Two RJ45 sockets stand back to back in a coupler 32 mm long. Design the insulator around one socket, up to the coupler's middle at 16 deep. Heights count from the coupler's lower side.

- Metal shields leave 14.5 wide, from 0.2 to 16.2 high, starting 0.2 deep.
- Socket: 11.9 wide, 5.4 to 12.2 high; keyway 6.3 wide up to 13.7 and 4.06 up to 15; plug tab catches end 2.4 deep; plug stops at 8.5.
- Shield springs need slots 3.3 high at each side, centred 8.8 up, to 4.6 deep.
- A board 12 wide, 25 long and 0.6 thick lies 1.75 up, centred on the coupler's middle.
- Eight contacts, 0.5 wide at 1.02 pitch, rise from the board in hairpins 0.65 wide, which reach forward to 1.3 deep and up to 5.28 high. Their free tips top out at 7.56, 9.2 deep, and must be held 0.3 lower. Tails reach down to 1.55.
- Cord pull 50 N; V-0.
- 1,152,000 a year, for both ends.

At over a million a year, one shape should serve both ends. Tenons 3 wide and 1 long stand on one side of the inner end, with matching notches on the other, so two equal mouldings locate each other and are welded ultrasonically. The material is polycarbonate V-0.

The mould opens along the plug's way. The cavity forms the outside and the socket; the core forms everything behind. The plug's catches are undercut from the face but open from the inner end, so the core reaches them and no slide is needed. Draft is 0.5 degrees, and the socket has its standard size half way in, which splits the error.

Side walls round the inner rooms are 1.05 thick. Ledges on them form grooves for the board, and a well below it clears the tails.

Behind the plug's stop is a comb with eight slots 0.6 wide. They taper to lead the contacts in, and their roofs, at 7.26, press each tip down by 0.3.

The model, in FreeCAD:

```python
"""Housing. Half a coupler's insulator, with one socket. Two are welded ultrasonically; the ridge that melts is left off"""

import FreeCAD as App
import Part
from FreeCAD import Vector
from math import cos, radians, sin, tan

BODY_W, BODY_H, BODY_L = 14.9, 16.4, 32
JACK_W, JACK_H, FLOOR_Z = 11.9, 6.8, 5.4
STEP_W, STEP_Z, KEY_W, KEY_Z = 6.3, 13.7, 4.06, 15
CATCH_Y, END_WALL_Y, CONTACT_PITCH = 2.4, 8.5, 1.02
FOIL = 0.2
SLIT = 0.4
FINGER_W, FINGER_Z = 2.5, 8.8  # they press on the plug's sheath 5 behind its nose, with about 1.5 N
WALL, BOTTOM_WALL, DRAFT, SHUT_OFF, EDGE_R, CORNER_R, LEAD_IN = 1.05, 1, 0.5, 3, 0.6, 0.3, 0.5
LIP_Y, WELL_W, NOSE_Z, FINGER_SLOT_Y, GROOVE_PLAY = 1.2, 8.8, 8.3, 4.6, 0.05
COMB_Y, COMB_Z, COMB_SLOT, PRELOAD = 9.6, 6.5, 0.6, 0.3
TENON_W, TENON_L, TENON_PLAY = 3, 1, 0.05
CONTACT_T = 0.45
CONTACT_R = 0.9
LEG_Z = 2.8
BEAM_L = 5.8
BEAM_RISE = 22.5
TAIL_SHORT = 6.3
TAIL_LONG = 8.1
BOARD_L = 25
BOARD_T = 0.6
BOARD_Z = 1.75
HOUSING_W, SEAM_Y, CEILING_Z = BODY_W - 2 * FOIL, BODY_L / 2, FLOOR_Z + JACK_H
KEYWAY = ((JACK_W, CEILING_Z), (STEP_W, STEP_Z), (KEY_W, KEY_Z))
BEND_R = CONTACT_R + CONTACT_T / 2  # of a contact's middle line
TIP_Z = LEG_Z + 3 * BEND_R - CONTACT_R * cos(radians(BEAM_RISE)) + BEAM_L * sin(radians(BEAM_RISE))
PINS = [((4.5 - n) * CONTACT_PITCH, TAIL_SHORT if n % 2 else TAIL_LONG) for n in range(1, 9)]  # pins 1 to 8: x, tail


def drafted(width, low, high, start, end, radius=0, angle=DRAFT):
    """A block that has these sizes at the depth start, and tapers toward end."""
    length = abs(end - start)
    inset = length * tan(radians(angle))
    block = Part.makeWedge(
        -width / 2, 0, low, low + inset, -width / 2 + inset,
        width / 2, length, high, high - inset, width / 2 - inset,
    )
    if radius:
        block = block.makeFillet(radius, [e for e in block.Edges if e.BoundBox.YLength > length / 2])
    if end < start:
        block.rotate(Vector(0, 0, 0), Vector(0, 0, 1), 180)
    block.translate(Vector(0, start, 0))
    return block


def make_housing_block():
    block = drafted(HOUSING_W, FOIL, BODY_H - FOIL, SEAM_Y, FOIL, EDGE_R)
    front = min(block.Faces, key=lambda f: f.CenterOfMass.y)
    return block.makeChamfer(LEAD_IN, front.Edges)


def make_plug_cavity():
    """The rooms of a housing that open to its face."""
    grow = tan(radians(DRAFT)) * (END_WALL_Y - FOIL) / 2  # the socket has its standard size half way in
    cavity = drafted(JACK_W + 2 * grow, FLOOR_Z - grow, CEILING_Z + grow, FOIL, END_WALL_Y)
    for width, top in KEYWAY[1:]:
        cavity = cavity.fuse(drafted(width, FINGER_Z, top, FOIL, CATCH_Y))
    return cavity.fuse(
        drafted(BODY_W, FINGER_Z - FINGER_W / 2 - SLIT, FINGER_Z + FINGER_W / 2 + SLIT, FOIL, FINGER_SLOT_Y)
    )  # slots for the shield's fingers


def add_tenons(body, side, play):
    """They locate the halves: tenons on one side of a housing's inner end, and the notches for them on the other."""
    length = TENON_L + play
    y = SEAM_Y if side > 0 else SEAM_Y - length
    for x, z, width, height in (
        (side * (HOUSING_W - WALL) / 2, FLOOR_Z + JACK_H / 2, WALL + 2 * play, TENON_W + 2 * play),
        (side * HOUSING_W / 4, BODY_H - FOIL - WALL / 2, TENON_W + 2 * play, WALL + 2 * play),
    ):
        body = body.fuse(Part.makeBox(width, length, height, Vector(x - width / 2, y, z - height / 2)))
    return body


def make_inner_rooms():
    """The rooms of a housing that open to its inner end."""
    high, inside, lean = BODY_H - FOIL - WALL, HOUSING_W - 2 * WALL, 2 * tan(radians(SHUT_OFF))
    flare = BOARD_L / 2 * tan(radians(DRAFT))
    groove_top = BOARD_Z + BOARD_T + GROOVE_PLAY + flare
    rooms = drafted(
        WELL_W - 1 + lean * SEAM_Y, FLOOR_Z - 2 * WALL, COMB_Z, SEAM_Y, LIP_Y, angle=SHUT_OFF
    )  # the contacts rise through the floor
    for width, bottom, top, end, radius in (
        (inside, FLOOR_Z, high, COMB_Y, CORNER_R),  # bay behind the end wall
        (inside, CEILING_Z + WALL, high, CATCH_Y, CORNER_R),  # room behind the catches
        (inside, groove_top + BOTTOM_WALL, FLOOR_Z - BOTTOM_WALL, LIP_Y, 0),  # room under the socket's floor
        (inside, BOARD_Z - flare, groove_top, SEAM_Y - BOARD_L / 2 - GROOVE_PLAY, 0),  # grooves for the board
        (WELL_W, FOIL + BOTTOM_WALL, FLOOR_Z - BOTTOM_WALL, LIP_Y, CORNER_R),  # well for the hairpins and tails
    ):
        rooms = rooms.fuse(drafted(width, bottom, top, SEAM_Y, end, radius))
    rooms = rooms.fuse(
        drafted(STEP_W + lean * (SEAM_Y - CATCH_Y), NOSE_Z, KEY_Z, SEAM_Y, CATCH_Y, angle=SHUT_OFF)
    )  # slot for the plug's nose
    # comb; its tapered slots lead the contacts in, and their roofs preload them
    slot_w = COMB_SLOT + lean * (COMB_Y - END_WALL_Y)
    slot = drafted(slot_w, FLOOR_Z, TIP_Z - PRELOAD, COMB_Y, END_WALL_Y, angle=SHUT_OFF)
    for x, _ in PINS:
        rooms = rooms.fuse(slot.translated(Vector(x, 0, 0)))
    return add_tenons(rooms, -1, TENON_PLAY)


housing = make_housing_block().cut(make_plug_cavity()).cut(make_inner_rooms())
housing = add_tenons(housing, 1, 0).removeSplitter()

result = housing
Part.show(result)
```
